- Job: leads four cables through the middle of a hollow steering drive, and turns with its output so that the encoder at the far end can read the output's angle.
- Datum: the output's end face. The output's bore is 25 mm. Inside it, the fast input sleeve ends 2 mm behind the face.
- Further back the tube passes the motor shaft: bore 16.5 mm, up to 1,500 rpm.
- The encoder's ring, bore 15.04 mm, lies 109 to 120 mm behind the face. A set screw with a 1.96 mm dog enters it from the side at 117.25 mm.
- In front of the face is a recess 30.4 mm wide and 2.2 mm deep. An O-ring 27 x 1.5 lies in it and should be squeezed to 1.2 mm.
- Cables of 4.6, 4, 2.5 and 2 mm, packed within 12 mm.
- Load: encoder drag only. Travel 61°.
- 160 a year.

The tube lives between a 12 mm cable bundle and a shaft bore of 16.5 mm that spins round it. An outside of 15 mm leaves 0.75 mm of running gap all round, and a 13 mm bore leaves a 1 mm wall. Since it only drags an encoder, 6061 is strong enough.

It is turned from bar in one piece with its flange, so flange and spigot are true to the tube over its 121 mm. The spigot, 24.98 mm, centres it in the output. It is only 1.5 mm long, because the input sleeve spins 2 mm behind the face. The 30 mm flange is 1 mm thick, which leaves the O-ring its 1.2 mm; the ring's pressure clamps the tube without screws.

A 2 mm hole through one wall takes the dog, so the encoder's ring can't slip. The mouth is opened to 14 mm to spare the cables, and the piece is tumbled to take off burrs. At the far end the cables bend and twist over the bore's edge whenever the steering turns, and a square edge would chafe them. That edge therefore has a radius of 0.4 mm; with the 0.4 mm chamfer outside, this leaves 0.2 mm of the 1 mm wall flat.

The model, in build123d:

```python
"""Steering tube. Its axis is z, which points out of the output's end face; that face lies at z = 22."""

from math import atan2, tan
from build123d import *

PILOT_PLAY = 0.02
OUTPUT_Z = 22
OUTPUT_BORE = 25
CAN_END = -70
END_COVER_T = 10
ENCODER_T = 12
ENCODER_HUB = (23, 6)
TUBE_D, TUBE_BORE, TUBE_MOUTH, TUBE_FLANGE, TUBE_SPIGOT, DOG_D = 15, 13, 14, (30, 1), 1.5, 2


def rounded(corners, inset=0, on=Plane.XY):
    """A face through corners (u, v) or (u, v, radius), moved inward by inset."""
    spots = [Vector(c[0], c[1]) for c in corners]
    sense = 1 if sum(a.cross(b).Z for a, b in zip(spots, spots[1:] + spots[:1])) > 0 else -1
    turns = []
    for k, corner in enumerate(corners):
        a, b = (spots[k] - spots[k - 1]).normalized(), (spots[(k + 1) % len(spots)] - spots[k]).normalized()
        turn = atan2(a.cross(b).Z, a.dot(b))
        tip = spots[k] + Vector(-a.Y - b.Y, a.X + b.X) * (sense * inset / (1 + a.dot(b)))
        radius = corner[2] - inset * sense * (1 if turn > 0 else -1) if len(corner) > 2 else 0
        leg = max(radius, 0) * tan(abs(turn) / 2)
        turns.append((tip - a * leg, a, tip + b * leg))
    edges = []
    for (start, way, end), after in zip(turns, turns[1:] + turns[:1]):
        if (end - start).length > 1e-6:
            edges.append(Edge.make_tangent_arc(start, way, end))
        if (after[0] - end).length > 1e-6:
            edges.append(Edge.make_line(end, after[0]))
    face = Face(Wire(edges))
    return on.from_local_coords(face if face.normal_at().Z > 0 else -face)


def section(corners, inset=0):
    """Half section (radius, z) of a round piece."""
    return rounded(corners, inset, Plane.XZ)


def rod(d, start, way, length):
    return Solid.make_cylinder(d / 2, length, Plane(origin=start, z_dir=way))


COVER_END = CAN_END - END_COVER_T
HUB_SCREW_Z = -ENCODER_T - ENCODER_HUB[1] / 2 - 0.25


def cable_tube_section(brake):
    """A spigot in the reducer's output centres it, and a flange on that face keeps it square."""
    end, top, r, bore = COVER_END - brake - ENCODER_T - ENCODER_HUB[1], OUTPUT_Z + TUBE_FLANGE[1], TUBE_D / 2, TUBE_BORE / 2
    spigot, flange, under = (OUTPUT_BORE - PILOT_PLAY) / 2, TUBE_FLANGE[0] / 2, OUTPUT_Z - TUBE_SPIGOT
    # The bore's far edge is rounded, as the cables bend and twist over it
    return [(bore, end, 0.4), (r - 0.4, end), (r, end + 0.4), (r, under), (spigot - 0.4, under), (spigot, under + 0.4), (spigot, OUTPUT_Z), (flange, OUTPUT_Z), (flange, top),
            (TUBE_MOUTH / 2, top), (bore, top - (TUBE_MOUTH - TUBE_BORE) / 2)]


brake = 0

with BuildPart() as tube:
    revolve(section(cable_tube_section(brake)), Axis.Z)
    add(rod(DOG_D, (0, 0, COVER_END - brake + HUB_SCREW_Z), (1, 0, 0), TUBE_D), mode=Mode.SUBTRACT)

result = tube.part
```
